A tracked spraying machine has a frame of two upright side plates under a flat deck. This part ties the side plates together just behind the slewing column, which twists the frame with 4,500 N m in work and 6,500 N m at peak. Heights are measured down from the deck's underside, and widths from the frame's middle.

- The side plates' inner faces are 508.2 mm apart; their lower edges are 196 mm down.
- Six pairs of hoses pass through, 9 mm each side of the middle, at 52, 69, 86, 103, 120 and 137 mm down. The upper three pairs are 14 mm thick, the others 12 mm.
- Three 6 mm cables pass 74 mm down: one 80 mm to each side and one 26 mm to the left.
- Mud and water reach it from below.
- 40 a year.

The part must join deck and both side plates and still let fifteen lines through. A flat S355 plate, 9.53 mm thick, does both. It is laser cut to 508.2 × 196 mm and welded along the deck and the sides.

One slot, 260 × 110 mm, takes all the lines, so hoses with their ends fitted can be drawn through. Its round ends leave no corner for a crack to start from. It sits at mid-height and leaves a 43 mm strip above and below, with 124 mm of full plate at each side where the side plates are welded on.

The top hoses reach up to 45 mm below the deck and the slot begins at 43, so they clear its edge by only 2 mm. They must be tied down to the pairs below. The lowest pair has 10 mm.

The slot's edge is lined with rubber edge trim for 9.5 mm plate, about 650 mm long, pushed on after painting and before the hoses are drawn in. The hoses carry oil at 16 MPa and shift as the column slews. Ties from hose to hose don't hold them off the edge, so on bare steel they could chafe through. The trim takes 3 mm all round. Tied down onto the next pair, the top hoses drop by the 3 mm between them and clear the trim by 2 mm; the lowest pair clears it by 7 mm.

The part in CadQuery (millimetres):

```python
"""Bulkhead, drawn flat: x runs from the frame's middle and y up from the floor; the deck's underside is at y = FRAME_TOP."""

import cadquery as cq

T10 = 9.53
T16 = 15.88
T19 = 19.05
DECK_Z = 451
DECK_T = T19
FRAME_T = T16
FRAME_HALF = 270
FRAME_BOTTOM = 236
FRAME_TOP = DECK_Z - DECK_T


def make_bulkhead():
    return (
        cq.Workplane("XY", origin=(0, (FRAME_BOTTOM + FRAME_TOP) / 2, 0))
        .rect(2 * (FRAME_HALF - FRAME_T), FRAME_TOP - FRAME_BOTTOM)
        .slot2D(260, 110)  # lined with rubber edge trim, which takes 3 all round
        .extrude(T10)
    )


result = make_bulkhead()
```
